Bottom half of a rack battery case; everything rests in it. Datum: centre of its rim, x right, y rear. The lid meets it on a 440 x 270 outline, corners 28, with 4.2 x 16 screws at (±200, ±115), (-39, ±68), (155, ±87). Four 2.3 kg blocks, 151 x 94 x 65, lie centred on x -126 and 60, undersides 32.2 down, backs at y ±1.5. Front and rear panels fill openings ±204.5 wide, 34.7 deep; 2 mm tongues reach 3.5 further, 4.5 inside the skin. Steel bracket legs lie 41.6 down, with M4 screws at x ±203.8, y -96.75 and -43.25; turned outward and screwed on at x -187 instead, at the same y, the brackets are a tower's feet under the left end. A fuse tray stands 27 down, screwed at (184, -81 and -51). Leads 5.5 to 12.6 thick lie 11.7 down, one dipping to 19.7. The pack, 11 kg, hangs from the brackets in a 2U rack space, or stands on its left end. V-0, vented, at most 44.1 deep; 10,000 yearly.

Nearly everything here is a seat for something else, so one moulding in flame-retardant ABS, with a 3 mm wall, carries all the seats. Crossed ribs 14 mm high and 1.8 thick are cut down to make the blocks' beds, with walls that leave 0.6 mm a side. Between the rows there is room for one thin rib, so that one is 25 mm high and stiffens the floor between the brackets.

Screw posts are 9.6 mm across at the foot with a 3.4 pilot, and cored from below to keep the plastic thin. They stand 0.6 above the rim and set the gap to the lid. The bracket seats are sunk to 39.5, over 12 mm bosses for heat-set inserts. With 2 mm legs at 41.6 and 2.2 mm button heads the screws would end 45.8 down, where the 2U space ends at 44.15, and stand 1.65 mm into the next unit's space. So the brackets' designer is asked to bring each leg in by 1.75, to 39.85, and to leave the flange its full height for the rack slots. The heads then end 44.05 down, and 0.35 mm is left under the legs for coating and scatter. The bosses here end 0.3 below the blocks. The lid's designer is asked to sink the seats there to 39.5 too. Bosses 7 high would take all but 0.3 of the lid's 1.5 mm headroom over the blocks, so there they are to be 5.8 high, which still holds the 5.7 insert and ends level with the lid's ribs. The bracket screws are to be changed from M4 x 8 to M4 x 6, with 4 mm in the insert; 8 long, they would stand 0.2 out of the lid's bosses, over the blocks.

Forks hold the leads in round seats 0.2 mm narrower than the lead, behind a flared throat. Twelve 3 mm slots in the rear half of each side let gas out and leave the fuse corner closed.

The part in build123d (millimetres):

```python
"""Lower shell."""

from functools import cache
from math import radians, tan
from build123d import *

DOWN = (Align.CENTER, Align.CENTER, Align.MAX)
FLIP = Rot(0, 180, 0)
SIDES = (-1, 1)
WIDTH, DEPTH, HALF, CORNER_R = 440, 270, 44, 28
REVEAL = 0.6  # shadow line between the rims
DRAFT, RIB_DRAFT = 3, 0.6
LEAN = tan(radians(DRAFT))
BEVEL, BEVEL_R = (9, 6), 1.5  # wide and high; its edges are rounded
WALL, INNER_BEVEL = 3, (6.5, 4)
CEILING = HALF - WALL
LIP_T = 1.3
LIP_H = 3
WINDOW_X, WINDOW_Z, WINDOW_R = 204.5, 35, 4.5  # half sizes of the openings for the panels
GILL_W, GILL_PITCH, GILLS, GILL_Y, GILL_Z, GILL_X = 3, 9, 12, 6.5, 12, 214  # vents in the side walls
SCREEN_X, SCREEN_LONG = -208, 24  # a fin between the left gills and the tabs nearest to them
CORNER_WELL, INNER_WELLS = (200, 115), [(-39, 68), (155, 87)]
WELLS = [(x, s * y) for x, y in [(-CORNER_WELL[0], CORNER_WELL[1]), *INNER_WELLS, CORNER_WELL] for s in SIDES]
WELL_D = 9.5
WELL_FLOOR = 3
POST_D, PILOT_D, PILOT_DEEP, POST_CORE = 9.6, 3.4, 15, 5.2
RIB_T, RIB_H, RIB_Y, RIB_SPREAD = 1.8, 14, (0, 30, 84, CORNER_WELL[1]), 50  # floor and cradle ribs
SPINE_H = 25  # the floor's beam from side to side, between the rows of blocks
KEEPER_LONG, KEEPER_H, KEEPER_Y = 370, 8, DEPTH / 2 - 9.6  # rib behind each panel's tongue
LEDGE_AT, LEDGE_X = 4.3, 208.5  # ledge before each tongue, along the opening and up both its ends
LEAD_IN, RAMP = (0.8, 1.2), (6, 10.5)  # wide and high: the chamfers on ledge and tongue, and the slope up to the keeper
EAR_H = 87.8  # a 2U panel is 88.1 at most
EAR_T = 2
EAR_LONG = 88
EAR_LEG = 25
EAR_X, EAR_Y = WIDTH / 2 + 0.3, -113  # inner face of the web, front face of the flange
EAR_PITCH = 53.5
EAR_MID = 43
LEG_HOLE_X, FOOT_HOLE_X = -16.5, 10  # from the web's inner face
SEAT_X, FOOT_SEAT_X, SEAT_Y = 196, -175, EAR_Y + EAR_LONG + 1  # inner and rear edges of the sunk seats
EAR_PLAY = 0.35  # under each leg, for the coat and the scatter of shells and channel; the screws spring the legs down
EAR_STEP = 1.75  # each leg lies this far inside the flange's edge, so that the screws' heads stay in the 2U space
SEAT_Z, SEAT_LONG = (EAR_H - REVEAL) / 2 - EAR_STEP - EAR_T - EAR_PLAY, EAR_LONG + 3
FOOT_X = EAR_LEG - EAR_T + FOOT_HOLE_X - WIDTH / 2  # so that the legs and the case's end stand on one floor
EAR_SCREWS = [(s * (EAR_X + LEG_HOLE_X), EAR_Y + EAR_MID + k * EAR_PITCH / 2) for s in SIDES for k in SIDES]
INSERTS = EAR_SCREWS + [(FOOT_X, y) for x, y in EAR_SCREWS if x < 0]
INSERT_HOLE, BOSS_D, BOSS_H = 5.6, 12, 7  # the hole is 0.7 under the knurl and runs through the boss
BUTTON_H = 2.2  # the ear screws' heads stand proud of the legs
MID = BUTTON_H + EAR_H / 2 - EAR_STEP  # height of the seam
PANEL_Y = DEPTH / 2 - 17  # a plane just behind the wrapped ends
LAND_PROUD = 0.6
BRACE_H = 14
BLOCK_L, BLOCK_W, BLOCK_H, BLOCK_PLAY = 151, 94, 65, 0.6
COLUMNS, FACE_Y = (-126, 60), RIB_T / 2 + BLOCK_PLAY + BLOCK_W
HEADROOM, LID_PLAY = 1.5, 0.6  # the upper shell's ribs stop a block's case; its cradles are wider, so that they find the blocks
CRADLE_Z = (BLOCK_H - REVEAL) / 2
RELIEF, RELIEF_X = (56, 14), -52  # the ribs are cut back where the receptacles slide on
PAD_Y = 50
PAD_RIBS, PAD_RIB_PITCH, PAD_RIB_H = 8, 4, 1.5  # a land of close, low ribs for each pad
BASE_X, BASE_Y = 196, -66  # the middle stud
FUSE_PITCH = 30
BASE_SCREWS, COVER_SCREWS = ([(x, s * FUSE_PITCH / 2) for s in SIDES] for x in (-12, -21.5))
BRANCH_D, OUTPUT_D = 5.5, 6.5
BOOT_D = 12.6
LEAD_Z, DIP_Z = MID - 12, MID - 20  # the leads lie under the seam; the rear jumper dips under the black output lead
FORK_OVER, FORK_PRONG, FORK_PITCH, FORK_FLARE = 8, 3.5, 9, (0.8, 2)  # the tips stand over the seat's middle
FORK_GRIP, FORK_BARB = 0.2, 0.2  # a seat is narrower than its lead, and each side of its throat stands in further
LEFT_X, RIGHT_X = (x + RIB_SPREAD for x in COLUMNS)
INNER_Y, GAP_X, BAY_FORKS = 103.5, -27, {"corner": (170, RIB_Y[2]), "bay": (153, RIB_Y[1])}
OUTER_Y = INNER_Y + FORK_PITCH
LOOP_X, LOOP_Y = -20, 109  # a fork before each jumper's loop; the front one stands in, so that the panel slides down clear of the loop
STAY_W, STAY_H, STAY_Y = 18, 35, DEPTH / 2 + LAND_PROUD - BRACE_H - RIB_T / 2 - 0.3  # fins behind the panels' braces
ROWS = (("front", -1), ("rear", 1))
FORKS = {  # the seat's middle, its turn from the y axis, the lead's diameter
    **{f"{row} minus fork": ((LEFT_X, s * INNER_Y, LEAD_Z), 90, BRANCH_D) for row, s in ROWS},
    **{f"{row} jumper fork": ((LEFT_X, s * OUTER_Y, LEAD_Z), 90, BRANCH_D) for row, s in ROWS},
    "front loop fork": ((LOOP_X, -LOOP_Y, LEAD_Z), 90, BRANCH_D), "rear loop fork": ((LOOP_X, OUTER_Y, DIP_Z), 90, BRANCH_D),
    "front plus fork": ((RIGHT_X, -INNER_Y, LEAD_Z), 90, BRANCH_D), "rear plus fork": ((RIGHT_X, OUTER_Y, LEAD_Z), 90, BRANCH_D),
    "gap fork": ((GAP_X, -RIB_Y[1], LEAD_Z), 0, BRANCH_D), "splice fork": ((GAP_X, RIB_Y[1], LEAD_Z), 0, BOOT_D),
    "rear output fork": ((RIGHT_X, INNER_Y, LEAD_Z), 90, OUTPUT_D),
    **{f"{where} output fork": ((x, y, LEAD_Z), 0, OUTPUT_D) for where, (x, y) in BAY_FORKS.items()},
    **{f"{where} plus fork": ((x + FORK_PITCH, y, LEAD_Z), 0, BRANCH_D) for where, (x, y) in BAY_FORKS.items()},
}


@cache
def form(inset=0, height=HALF, bevel=None, blend=BEVEL_R):
    """Half of the case as a solid, `inset` under its skin."""
    with BuildPart() as body:
        with BuildSketch():
            RectangleRounded(WIDTH - 2 * inset, DEPTH - 2 * inset, CORNER_R - inset)
        extrude(amount=height, taper=DRAFT)
        if bevel:
            top = body.faces().sort_by(Axis.Z)[-1]
            chamfer(top.edges(), *bevel, reference=top)
        if bevel and blend:
            fillet([edge for edge in body.edges() if edge.center().Z > 1 and edge.bounding_box().size.Z < 0.01], blend)
    return body.part


def peg(d, height):
    """A drafted boss or core pin that hangs from z = 0, where it is d across."""
    with BuildPart() as body:
        Cone(d / 2 - height * tan(radians(RIB_DRAFT)), d / 2, height, align=DOWN)
    return body.part


def blade(x, y, height):
    """A drafted rib or pocket that hangs from z = 0, where it is x by y."""
    with BuildPart() as body:
        with BuildSketch():
            Rectangle(x, y)
        extrude(amount=-height, taper=RIB_DRAFT)
    return body.part


def window(grow=0, taper=0, shorter=0):
    """A panel's outline, drawn out through the rear wall; its ends lean with the case."""
    x, z = WINDOW_X + grow - shorter, WINDOW_Z + grow
    with BuildPart() as body:
        with BuildSketch(Plane.XZ.offset(-PANEL_Y)) as outline:
            Polygon((x, 0), (x - z * LEAN, z), (z * LEAN - x, z), (-x, 0), (z * LEAN - x, -z), (x - z * LEAN, -z), align=None)
            fillet([v for v in outline.vertices() if abs(v.Y) > 1], WINDOW_R + grow)
        extrude(amount=PANEL_Y - DEPTH / 2 - WALL, taper=taper)
    return body.part


def seats(grow=0):
    """Where the ears' legs lie. The left seat is wider, for the feet."""
    with BuildSketch() as outline:
        for x, side in ((SEAT_X - grow, Align.MIN), (FOOT_SEAT_X + grow, Align.MAX)):
            with Locations((x, SEAT_Y + grow)):
                RectangleRounded(WIDTH / 4, SEAT_LONG + 2 * grow, 2 + grow, align=(side, Align.MAX))
    return outline.sketch


@cache
def sunk(upper):
    """All that is sunk into a shell from outside: gills, seats, insert holes and wells."""
    with BuildPart() as hollows:
        with Locations([(s * (GILL_X + 5), GILL_Y + k * GILL_PITCH, HALF) for s in SIDES for k in range(GILLS)]):
            add(blade(10, GILL_W, HALF - GILL_Z))
        add(form(WALL, CEILING - INNER_BEVEL[1] - BEVEL_R), mode=Mode.SUBTRACT)  # the gills' steel shuts off on the wall's own drafted face
        with BuildSketch(Plane.XY.offset(SEAT_Z)):
            add(seats())
        extrude(amount=HALF - SEAT_Z)
        with Locations([(x, y, SEAT_Z) for x, y in INSERTS]):
            Cylinder(INSERT_HOLE / 2, BOSS_H, align=DOWN)
        with Locations([(x, y, HALF) for x, y in WELLS]):
            add(peg(WELL_D, HALF - WELL_FLOOR) if upper else peg(POST_CORE, HALF - PILOT_DEEP))
    return hollows.part


def framing(upper):
    """Crossed ribs with a walled cradle for each block, the panels' keepers, and pads and bosses under the seats."""
    bed = CRADLE_Z + upper * HEADROOM
    wall_x, wall_y = (size + BLOCK_PLAY + upper * LID_PLAY + RIB_T / 2 for size in (BLOCK_L / 2, FACE_Y))
    with BuildPart() as ribs:
        with Locations([(0, y, CEILING) for y in sorted({s * y for y in RIB_Y for s in SIDES})]):
            add(blade(WIDTH, RIB_T, RIB_H))
        with Locations([(x + s * RIB_SPREAD, 0, CEILING) for x in COLUMNS for s in SIDES]):
            add(blade(RIB_T, 2 * KEEPER_Y, RIB_H))
        with Locations([(x, 0, CEILING) for x, y in INNER_WELLS]):
            add(blade(RIB_T, 2 * RIB_Y[-1], RIB_H))
        with Locations([(0, s * KEEPER_Y, CEILING) for s in SIDES]):
            add(blade(KEEPER_LONG, RIB_T, KEEPER_H))
        with BuildSketch(Plane.YZ):  # ramps lead a tongue that leans inward into its groove
            with Locations((KEEPER_Y + RIB_T, WINDOW_Z + 1)):
                Polygon((0, 0), (-RAMP[0], -RAMP[1]), (0, -RAMP[1]), align=None)
            mirror(about=Plane.YZ)
        extrude(amount=KEEPER_LONG / 2 + 1, both=True, mode=Mode.SUBTRACT)
        with Locations([Pos(x, 0, bed - RIB_H) * FLIP for x in COLUMNS]):
            add(blade(2 * wall_x, 2 * wall_y, RIB_H), mode=Mode.SUBTRACT)
        with Locations([(x + s * wall_x, 0, CEILING) for x in COLUMNS for s in SIDES]):
            add(blade(RIB_T, 2 * wall_y + RIB_T, RIB_H))
        with Locations([(x, s * wall_y, CEILING) for x in COLUMNS for s in SIDES]):
            add(blade(2 * wall_x + RIB_T, RIB_T, RIB_H))
        with Locations([Pos(x + RELIEF_X, s * (FACE_Y - 1 + RELIEF[1] / 2), bed - RIB_H) * FLIP for x in COLUMNS for s in SIDES]):
            add(blade(*RELIEF, RIB_H), mode=Mode.SUBTRACT)
        with Locations((SCREEN_X, RIB_Y[2] + SCREEN_LONG / 2, CEILING)):
            add(blade(RIB_T, SCREEN_LONG, CEILING - GILL_Z))
        if upper:
            with Locations([(x, s * PAD_Y, CEILING) for x in COLUMNS for s in SIDES]), GridLocations(0, PAD_RIB_PITCH, 1, PAD_RIBS):
                add(blade(2 * RIB_SPREAD, RIB_T, PAD_RIB_H))
        else:
            with Locations((0, 0, CEILING)):
                add(blade(WIDTH, RIB_T, SPINE_H))
        with BuildSketch(Plane.XY.offset(CEILING)):
            add(seats(WALL))
        extrude(amount=SEAT_Z - HALF)
        with Locations([(x, y, SEAT_Z) for x, y in INSERTS]):
            add(peg(BOSS_D, BOSS_H))
        with Locations([Pos(x, y, SEAT_Z - BOSS_H - RIB_H) * FLIP for x, y in INSERTS]):  # no rib bridges an insert's hole
            add(peg(BOSS_D - 3, RIB_H), mode=Mode.SUBTRACT)
        add(form(WALL / 2, HALF - WALL / 2, BEVEL), mode=Mode.INTERSECT)
    return ribs.part


def ledges():
    """With the keepers they make a groove for each tongue; their upright ends hold a panel from leaning out."""
    wide, high = LEAD_IN
    with BuildPart() as frames:
        with Locations((0, 0, CEILING)):
            add(blade(2 * LEDGE_X, DEPTH, HALF))
        add(form(LEDGE_AT), mode=Mode.SUBTRACT)
        with BuildPart(mode=Mode.SUBTRACT):  # lead-in along the opening's straight edge
            add(form(LEDGE_AT - 1.5 * wide, WINDOW_Z - REVEAL / 2 + 1.5 * high, (2 * wide, 2 * high), blend=0))
            Box(2 * (WINDOW_X - WINDOW_Z * LEAN - WINDOW_R), DEPTH, 2 * HALF, mode=Mode.INTERSECT)
    return frames.part


@cache
def bare_shell():
    with BuildPart() as shell:
        add(form(bevel=BEVEL))
        with BuildPart(mode=Mode.SUBTRACT):
            add(form(WALL, CEILING, INNER_BEVEL))
            add(ledges(), mode=Mode.SUBTRACT)
        with Locations((0, 0, -REVEAL / 2)), PolarLocations(0, 2):
            add(window(), mode=Mode.SUBTRACT)
    return shell.part


def forks():
    """A thumb presses each lead through a flared throat into a round seat. The throat's low barbs strip off the core."""
    wide, high = FORK_FLARE
    places = [(Location((x, y, LOWER_Z - z), turn), d) for (x, y, z), turn, d in FORKS.values()]
    with BuildPart() as prongs:
        for place, d in places:
            foot = CEILING - place.position.Z
            with Locations(place * Pos(0, 0, foot)):
                add(blade(d + 2 * FORK_PRONG, RIB_T, foot + FORK_OVER))
        for place, d in places:
            throat = (d - FORK_GRIP) / 2 - FORK_BARB
            with BuildSketch(place * Rot(-90, 0, 0)):
                Polygon((0, 0), (throat, 0), (throat, FORK_OVER - high), (throat + wide, FORK_OVER), (0, FORK_OVER), align=None)
                mirror(about=Plane.YZ)
                Circle(throat + FORK_BARB)
            extrude(amount=RIB_T, both=True, mode=Mode.SUBTRACT)
    return prongs.part


LOWER_Z = MID - REVEAL / 2

with BuildPart() as shell:
    add(bare_shell())
    with BuildSketch():  # lip
        for inset, mode in ((WALL - LIP_T, Mode.ADD), (WALL, Mode.SUBTRACT)):
            RectangleRounded(WIDTH - 2 * inset, DEPTH - 2 * inset, CORNER_R - inset, mode=mode)
        Rectangle(2 * WINDOW_X + 1, DEPTH, mode=Mode.SUBTRACT)
    extrude(amount=-LIP_H)
    add(framing(False))
    add(forks())
    with Locations([(x, s * STAY_Y, CEILING) for x in (LEFT_X, RIGHT_X) for s in SIDES]):  # stays hold an open panel from leaning in
        add(blade(STAY_W, RIB_T, STAY_H))
    with Locations([(x, s * (STAY_Y - FORK_PRONG / 2), CEILING) for x in (LEFT_X, RIGHT_X) for s in SIDES]):  # webs stiffen them, and tie in the outer forks
        add(blade(RIB_T, FORK_PRONG, STAY_H))
    with Locations([(x, y, CEILING) for x, y in WELLS]):
        add(peg(POST_D, CEILING + REVEAL))
    with Locations([(BASE_X + x, BASE_Y + y, CEILING) for x, y in BASE_SCREWS]):  # posts for the fuse base
        add(peg(POST_D - 1, RIB_H))
    add(sunk(False), mode=Mode.SUBTRACT)  # the underside
    with Locations([Pos(x, y, -REVEAL) * FLIP for x, y in WELLS]):
        add(peg(PILOT_D, PILOT_DEEP + REVEAL), mode=Mode.SUBTRACT)
    with Locations([Pos(BASE_X + x, BASE_Y + y, CEILING - RIB_H) * FLIP for x, y in BASE_SCREWS]):
        add(peg(PILOT_D, RIB_H + 0.8), mode=Mode.SUBTRACT)
    mirror(about=Plane.XY, mode=Mode.REPLACE)

result = shell.part
```
